When an underwater vehicle hangs from its hook, a horizontal 15 mm plastic plate presses upward with 250 N at each side, and this corner piece on top of it must pass that force into the upright 15 mm plastic side plate. Measured from the corner between the two plates, at mid-length, the horizontal plate has holes for M5 screws 8 mm from the side plate, at 8 mm to either side of the middle; the side plate has four, 17 mm up, at 17 and 39 mm to either side. A foam body leaves room for 99 mm of length, 17.5 mm of depth and 26 mm of height, everything is wet with sea water, and 300 pieces are needed a year.

Both plates are plastic, so the threads belong in this piece. It is a length of aluminium flat bar, sawn to 16 × 96 × 25 mm, then drilled and tapped in a jig. No other shaping is needed. Sea water eats bare aluminium where it touches stainless screws, so the block is anodised after tapping and the screws go in greased.

The horizontal plate pushes up against the block's underside, so the two lower screws mainly keep it in place. The four side screws carry the load in shear, 250 / 4 = 63 N each. On the side plate's plastic that is 63 / (5 × 15) = 0.8 MPa, which it can bear for years.

The upright and level holes cross the same bar. Their axes are 9 mm apart along it, which leaves 4 mm of metal between them. At 96 mm long, the block keeps 6.5 mm beyond its outermost holes. The 16 mm depth gives the side screws a long thread and fits the foam's pocket.

The part in CadQuery (millimetres):

```python
"""Cleat. Leads the lifting load from the horizontal plate into the side plate.

The origin is the middle of the underside, 8 mm from the side plate; y runs along the corner, z up.
MIDDLE_Z (the horizontal plate's underside) and CLEAT_SCREW_Z are heights above the vehicle's foot.
"""

import cadquery as cq

PLATE = 15
MIDDLE_Z = 188
MIDDLE_TOP = MIDDLE_Z + PLATE
CLEAT = (16, 96, 25)
CLEAT_SCREWS_Y, CLEAT_SCREW_Z, CLEAT_FEET_Y = (-39, -17, 17, 39), 220, (-8, 8)

cleat = (
    cq.Workplane("XY")
    .box(*CLEAT, centered=(True, True, False))
    .faces(">Z")
    .workplane(origin=(0, 0, 0))
    .pushPoints([(0, y) for y in CLEAT_FEET_Y])
    .hole(5)  # M5
    .faces(">X")
    .workplane(origin=(0, 0, 0))
    .pushPoints([(y, CLEAT_SCREW_Z - MIDDLE_TOP) for y in CLEAT_SCREWS_Y])
    .hole(5)  # M5
)

result = cleat
```
